The mains, signal and guard connections of a benchtop robot leave through its back, which this part closes. Plugs are pushed in and pulled out by hand.

x from the middle, seen from the front; z from the bench; mm.
- Frame ends: z 10 to 105, 386 wide at the foot and 400 near the deck, with a recess in each side that leaves 370 from z 16 to 28; M4 threads at (±124, 95), (±184, 95), (±182, 34). The part must be earthed through the frames.
- An axis cover, 78 wide, rises 19 above the deck. Its end block has M3 threads at (±25, 114).
- Square nuts, 7 x 2.2, must slide into frame grooves at (±178, 105) and (±185, 22) with the part fitted.
- Fan: 50 square, holes 40 apart, at (2, 46).
- Mains inlet: body 47 x 27.5, screws 40 apart vertically, at (128, 50).
- Signal header within 62 x 12 at (-94, 26.5); guard plug 16 x 11 at (-51, 27).
- Two option cards, 64 x 13, at (-84, 49) and (-84, 71), with covers on M3 screws 74 apart.
- 600 a year.

Many openings in one flat face suit laser cutting. I choose 2 mm steel: it stays firm when a plug is pushed in, and its zinc plating lets serrated washers make the earth contact to the frames.

The outline follows the frame ends. A tab 78 mm wide rises to z = 124 and closes the end of the axis cover, held by two M3 screws. The six frame holes are 5 mm, to take up tolerances between the two frames.

Notches 8 mm wide and 5 mm deep at the four grooves let nuts in with the panel fitted.

The fan's grille is part of the sheet: seven slots, 4 mm wide, shortened to fit a 46 mm circle. The inlet's opening is 0.4 mm larger than its body on each side. The guard plug has 1 mm all round, since its board stands on another part. Beside the option openings, 4.2 mm holes take clinched M3 nuts, because 2 mm of sheet is too thin for a good thread.

CAD program (build123d, mm):

```python
"""Rear panel, drawn flat: x as in the brief, y is the height above the bench, z runs inward from the outer face."""

import math
from build123d import *

CLEAR = {3: 3.4, 4: 4.5, 5: 5.5, 6: 6.6}
CLINCH_HOLE = 4.2  # for self-clinching M3 nuts
NUT_WAY = 8
NUT_WAY_DEPTH = 5
STEEL_SHEET = 2
BASE_HALF = 200
DECK = 105
FOOT_HEIGHT = 10
SKIRT_HALF, SKIRT_LOW, RECESS_HALF, RECESS_HIGH, RECESS_LOW = 193, 30, 185, 28, 16
DECK_SLOT = 178
END_SCREWS = [(124, 95), (184, 95), (182, 34)]
CONTROLLER_AT = (-94, 371)
FAN_AT = (2, 46)
FAN_PITCH = 40
INLET_AT, INLET_BODY, INLET_SCREWS = (128, 50), (47, 27.5), 40
IO_WINDOW_AT, IO_WINDOW = (CONTROLLER_AT[0], 26.5), (62, 12)
GUARD_X, GUARD_WINDOW = 43, (18, 13)
OPTION_SLOTS, OPTION_WINDOW, OPTION_SCREWS = [(-84, 49), (-84, 71)], (64, 13), 74
WALL_TOP = 37
COVER_TOP = 56
X_COVER_HALF = 39
TAIL_SCREW = (25, 114)


def row(count, pitch, middle=0):
    return [middle + (k - (count - 1) / 2) * pitch for k in range(count)]


def both(size):
    return (-size, size)


def patch(xs, ys, radius=0, mode=Mode.ADD):
    with Locations((sum(xs) / 2, sum(ys) / 2)):
        if radius:
            RectangleRounded(abs(xs[1] - xs[0]), abs(ys[1] - ys[0]), radius, mode=mode)
        else:
            Rectangle(abs(xs[1] - xs[0]), abs(ys[1] - ys[0]), mode=mode)


def outline(points, mode=Mode.ADD):
    turn = sum(a[0] * b[1] - b[0] * a[1] for a, b in zip(points, points[1:] + points[:1]))
    Polygon(*(points if turn > 0 else points[::-1]), align=None, mode=mode)


X_BLOCK_HEIGHT = COVER_TOP - WALL_TOP


def base_outline():
    half = [(SKIRT_HALF, FOOT_HEIGHT), (SKIRT_HALF, RECESS_LOW - 1), (RECESS_HALF, RECESS_LOW), (RECESS_HALF, RECESS_HIGH),
            (SKIRT_HALF, SKIRT_LOW), (BASE_HALF, DECK - 2), (BASE_HALF - 2, DECK)]
    outline(half + [(-x, z) for x, z in half[::-1]])
    with Locations(*[(hand * x, z) for hand in both(1) for x, z in END_SCREWS]):
        Circle(2.5, mode=Mode.SUBTRACT)


with BuildPart() as panel:
    with BuildSketch():
        base_outline()
        patch(both(X_COVER_HALF), (DECK - 10, DECK + X_BLOCK_HEIGHT), 3)
        for hand in both(1):  # nuts slide through into the four T-grooves
            with Locations(Location((hand * DECK_SLOT, DECK)), Location((hand * RECESS_HALF, (RECESS_HIGH + RECESS_LOW) / 2), 90)):
                RectangleRounded(NUT_WAY, 2 * NUT_WAY_DEPTH, 0.5, mode=Mode.SUBTRACT)
        with Locations(*[(x, TAIL_SCREW[1]) for x in both(TAIL_SCREW[0])]):
            Circle(CLEAR[3] / 2, mode=Mode.SUBTRACT)
        with Locations(FAN_AT):
            with GridLocations(FAN_PITCH, FAN_PITCH, 2, 2):
                Circle(CLEAR[3] / 2, mode=Mode.SUBTRACT)
            for z in row(7, 6.5):
                with Locations((0, z)):
                    SlotOverall(round(2 * math.sqrt(23**2 - z**2)), 4, mode=Mode.SUBTRACT)
        with Locations(INLET_AT):
            RectangleRounded(INLET_BODY[0] + 0.8, INLET_BODY[1] + 0.8, 1, mode=Mode.SUBTRACT)
            with GridLocations(1, INLET_SCREWS, 1, 2):
                Circle(CLEAR[3] / 2, mode=Mode.SUBTRACT)
        with Locations(IO_WINDOW_AT):
            RectangleRounded(*IO_WINDOW, 1, mode=Mode.SUBTRACT)
            with Locations((GUARD_X, 0.5)):
                RectangleRounded(*GUARD_WINDOW, 1, mode=Mode.SUBTRACT)
        with Locations(*OPTION_SLOTS):
            RectangleRounded(*OPTION_WINDOW, 1, mode=Mode.SUBTRACT)
            with GridLocations(OPTION_SCREWS, 1, 2, 1):
                Circle(CLINCH_HOLE / 2, mode=Mode.SUBTRACT)
    extrude(amount=STEEL_SHEET)

result = panel.part
```
